This screw presses a capillary's tip into a stainless port. A knob drives it through a spring rotor fixed on its rear end.

Measured from the port's floor:
- Port: 10-32 UNF, 5 mm deep; face at 10.3 to 11.6 mm. A 40° cone narrows to 1.65 mm at 2 to 3.3 mm; the screw must never touch it.
- Sleeve on the capillary: collar 2.4 mm across, from 7.3 to 8.8 mm. Push on its rear face.
- Capillary: 0.794 mm, free to slide.
- Knob: 3 mm bore from 13.9 to 17.5 mm, turning on the screw and stopped in front by it. It goes on from the rear.
- Rotor: PEEK hub, 2.49 mm bore from 17.7 to 22.1 mm, where a step seats on the screw's end.
- Thrust 390 N; torque 215 N mm tightening, 250 N mm undoing.
- 5 to 90 °C; 100 connections.
- 20,000 a year.

303 turns cleanly, and silver plating keeps it from galling in a stainless port.

The nose starts 6.5 mm from the floor. In the port with the longest pilot that is 0.9 mm short of the cone. Full thread runs from 8.2 to 12.1 mm, so 2.6 to 4.3 turns engage and the deepest port is still filled. Chamfers at both ends run out into a 3.4 mm neck.

A counterbore of 2.5 × 2.3 mm takes the collar and pushes on its rear face. The 1.2 mm bore behind it clears the capillary by 0.2 mm a side.

The neck's shoulder stops the knob, which turns on a 2.9 mm shank with 0.1 mm of play. The last 4.6 mm is a 2.5 mm seat, rolled with a straight knurl of 0.5 mm pitch. Its crests rise to 2.75 mm: they pass the knob's bore, yet sink 0.13 mm a side into the hub to carry the torque.

The model, in build123d:

```python
"""Hollow screw, along z from its nose, which lies 6.5 mm from the port's floor."""

from build123d import *

SEAL_HEAD = 0.3
SLEEVE_L = 8.5
COLLAR_D = 2.4
THREAD_D = 4.83
TIP_OUT = 6.5
NECK_D, THREAD_FROM, THREAD_TO, SHOULDER = 3.4, 1, 6.3, 7.3
SCREW_L, SHANK_D, SHANK_FILLET, SCREW_BORE = 15.6, 2.9, 0.2, 1.2
KNURL_D = 2.5
KNURL_L = 4.6
SOCKET_D, SOCKET_L = COLLAR_D + 0.1, SEAL_HEAD + SLEEVE_L - TIP_OUT  # takes the collar
EDGE = 0.15
LEAD_IN = (THREAD_D - NECK_D) / 2


def half_section(*points):
    """A half section through the axis, from (diameter, z) corners."""
    with BuildSketch(Plane.XZ) as section:
        Polygon(*[(d / 2, z) for d, z in points], align=None)
    return section.sketch


with BuildPart() as screw:
    revolve(half_section(
        (0, 0), (NECK_D - 2 * EDGE, 0), (NECK_D, EDGE), (NECK_D, THREAD_FROM),
        (THREAD_D, THREAD_FROM + LEAD_IN), (THREAD_D, THREAD_TO - LEAD_IN), (NECK_D, THREAD_TO),
        (NECK_D, SHOULDER), (SHANK_D, SHOULDER), (SHANK_D, SCREW_L - KNURL_L - EDGE), (KNURL_D, SCREW_L - KNURL_L),
        (KNURL_D, SCREW_L - 2 * EDGE), (KNURL_D - 2 * EDGE, SCREW_L), (0, SCREW_L)), Axis.Z)
    fillet(screw.edges().filter_by_position(Axis.Z, SHOULDER, SHOULDER).sort_by(Edge.radius)[0], SHANK_FILLET)
    with Locations(-Plane.XY):
        CounterBoreHole(SCREW_BORE / 2, SOCKET_D / 2, SOCKET_L)

result = screw.part
```
